- Bearing for the knuckle of a prosthetic finger; two share one hardened 2 mm pin, which turns with the finger.
- Each sits in a 3.5 mm bore through an aluminium cheek 3 mm thick.
- Inner side of the cheek: a steel crank swings 0.15 mm from it, so nothing may stand out there.
- Outer side: the finger's polyamide fork runs 0.6 mm from it. The finger must stay central without jamming.
- Motion: slow swings of 0 to 87°, greased, no seals.
- Load: about 150 N on each bush when the fingertip is knocked.
- Needed: 400 a year.

A hardened pin swinging slowly under a high load suits a plain bronze bearing; a rolling bearing wouldn't fit a 3.5 mm bore round a 2 mm pin. I turn it from phosphor bronze bar and ream the bore.

The barrel is 3 mm long, the full thickness of the cheek, and ends flush with it, so the crank passes. Counting only that length, the knock gives 150 / (2 x 3) = 25 MPa.

A flange 5 mm across and 0.4 mm thick fills most of the 0.6 mm gap outside. It leaves 0.2 mm of side play, gives the fork a bronze face to rub on, and stops the bush from being pressed through.

The bore is 2.05 mm, so the pin turns freely. The outside is 3.52 mm, a light press in the aluminium, with a 0.2 mm chamfer to start it.

The model, in FreeCAD:

```python
"""Knuckle bush."""

import FreeCAD as App
import Part
from FreeCAD import Vector

PIN_RUNS = 2.05
SEAT_GRIP = 0.02
BUSH_D = 3.5
BUSH_LENGTH = 3
KNUCKLE_FLANGE, KNUCKLE_FLANGE_T = 5, 0.4  # of the two bronze bushes in the block, which bear 25 MPa in a knock


def turned(points):
    """A half section of (radius, z), revolved about z."""
    corners = [Vector(r, 0, z) for r, z in points]
    face = Part.Face(Part.makePolygon(corners + corners[:1]))
    return face.revolve(Vector(0, 0, 0), Vector(0, 0, 1), 360)


def flanged(bore, d, length, flange, flange_t):
    """The half section of a bush; z = 0 is the face that seats."""
    return [(bore / 2, -flange_t), (flange / 2, -flange_t), (flange / 2, 0), (d / 2, 0), (d / 2, length - 0.2), (d / 2 - 0.2, length), (bore / 2, length)]


KNUCKLE_BUSH_SECTION = flanged(PIN_RUNS, BUSH_D + SEAT_GRIP, BUSH_LENGTH, KNUCKLE_FLANGE, KNUCKLE_FLANGE_T)

result = turned(KNUCKLE_BUSH_SECTION)
Part.show(result)
```
